We need the lower side rail of a welded amphibious vehicle frame, 200 a year. Datum: mid-length on its axis; X fore and aft, Y inboard, Z towards the hull.

Welded to it:
- 38.1 mm round crossmembers from +Y at X ±950 and ±1,790.
- Five 38.1 mm square bearers from +Y.
- 44.45 mm uprights from −Z at ±690.
- Axle plates at ±1,250, their near face at Y 22.2.
- Hull tabs, their near face at Z 22.2, at ±260, ±620, ±1,030, ±1,470 and ±1,700.
- A 44.45 mm gusset at X 0, from outboard and 21.2° towards −Z.

Crossmembers and gusset are closed tubes with no vent of their own. A submerged hull pushes each tab with 0.6 kN. The hull ends at X ±1,840; stay inside that. Salt water; the ends get push-in plugs 15 mm deep.

Plates and tabs both lie 22.2 mm from the axis, so a 44.45 mm round tube touches them all. It is 6061-T6, sawn to length and drilled: light, weldable and free of tooling.

The wall is 5 mm. Between the uprights the tabs bend the rail with at most 0.6 kN × (430 + 70) mm = 300 N m. The section modulus is 5,510 mm³, so that makes 54 MPa, about half of what the metal beside a weld bears.

The length is 3,660 mm. This leaves 21 mm of tube beyond the end crossmembers, enough for the weld and the plug, and stays 10 mm inside the hull's end.

Five 4 mm holes open into the rail where the four crossmembers and the gusset land. They let hot gas out while the last seam is closed. Each goes through one wall only and is covered by the joint.

The model, in build123d:

```python
"""Hull rail."""

import math
from build123d import *

RAIL_D = 44.45
RAIL_Y = 550
LOWER_Z = 615
UPPER_L = 3660
TUBE_WALL = 5
WELD_VENT = 4
UPPER_CROSS_X = 950
END_X = 1790
STEP_Y = 750
STEP_Z = 1130
POST_LEAN = math.atan2(STEP_Y - RAIL_Y, STEP_Z - LOWER_Z)


def tube(d, wall, length):
    with BuildPart() as p:
        with BuildSketch(Plane.YZ):
            Circle(d / 2)
            Circle(d / 2 - wall, mode=Mode.SUBTRACT)
        extrude(amount=length / 2, both=True)
    return p.part


def rail_vents(*rows):
    """Holes that vent the welded tubes into a rail, whose +Y is inboard: for each row its way out, and its stations either side of the middle"""
    return [Plane((x, 0, 0), z_dir=out).offset(RAIL_D / 2) for out, stations in rows for x in sorted({end * x for x in stations for end in (-1, 1)})]


HULL_RAIL_VENTS = rail_vents(((0, 1, 0), [UPPER_CROSS_X, END_X]), ((0, -math.cos(POST_LEAN), -math.sin(POST_LEAN)), [0]))
length = UPPER_L
vents = HULL_RAIL_VENTS

with BuildPart() as p:
    add(tube(RAIL_D, TUBE_WALL, length))
    with Locations(*vents):
        Cylinder(WELD_VENT / 2, 4 * TUBE_WALL, mode=Mode.SUBTRACT)

result = p.part
```
